The end of a carriage carries a rubber buffer and, on one side of the machine, a lug with two side guide rollers. The plate that holds them must come off with the rollers for service, while a second plate above stays in place.

Datum: middle of the lower edge of the carriage's end face.
- The end face is 130 mm wide and 15 mm thick. It has M10 threads at 45 mm to each side, 28 mm up.
- The plate above begins 71 mm up and is 20 mm thick.
- The buffer is 80 mm in diameter. Its M12 stud, 18 mm long, sits on the centre line, 55 mm up.
- The roller lug is welded to the underside, flush with the rear face.
- Loads: 20 kN on the buffer at worst, toward the carriage; 1 kN sideways at the rollers.
- 48 a year.

A flat S235 block does the whole job: 130 mm wide like the end face, 70 mm high and 20 mm thick. The height leaves a 1 mm gap under the upper plate, so this one can be drawn off alone.

The thickness follows from the buffer. Its 18 mm stud must screw in fully without touching the carriage behind, and 20 mm leaves 2 mm. It also brings the face level with the upper plate's, which the buffer laps by 24 mm, so the buffer seats flat on both. The buffer force passes straight through the plate into the end face, so the screws carry little of it.

Two 11 mm holes take M10 screws. They lie 52 mm from the buffer's centre. With a 40 mm buffer radius and an 8 mm head radius, about 4 mm stays free. The side load acts on these two screws, 90 mm apart.

The outline is laser cut, then the holes are drilled and tapped. The same plate fits all four ends, with or without the roller lug and buffer.

CAD program (CadQuery, mm):

```python
"""Lower buffer plate. Takes a rear buffer; on the right it carries the side rollers' lug, and comes off with them."""

import cadquery as cq

CLEAR = {4: 4.5, 5: 5.5, 6: 6.6, 8: 9, 10: 11, 12: 13.5, 16: 17.5}

BUFFER_PLATE_W = 130
BUFFER_PLATE_T = 20
BUFFER_ZS = (145, 55)
END_HOLES = [(x, z) for x in (-45, 45) for z in (28, 115, 215)]
BUFFER_SEAM_Z = 70

end = (
    cq.Workplane("XZ")
    .rect(BUFFER_PLATE_W, BUFFER_SEAM_Z, centered=(True, False))
    .extrude(-BUFFER_PLATE_T)
    .pushPoints(END_HOLES)
    .circle(CLEAR[10] / 2)
    .cutBlind(-BUFFER_PLATE_T)
    .pushPoints([(0, z) for z in BUFFER_ZS])
    .circle(12 / 2)
    .cutBlind(-BUFFER_PLATE_T)
)

result = end
```
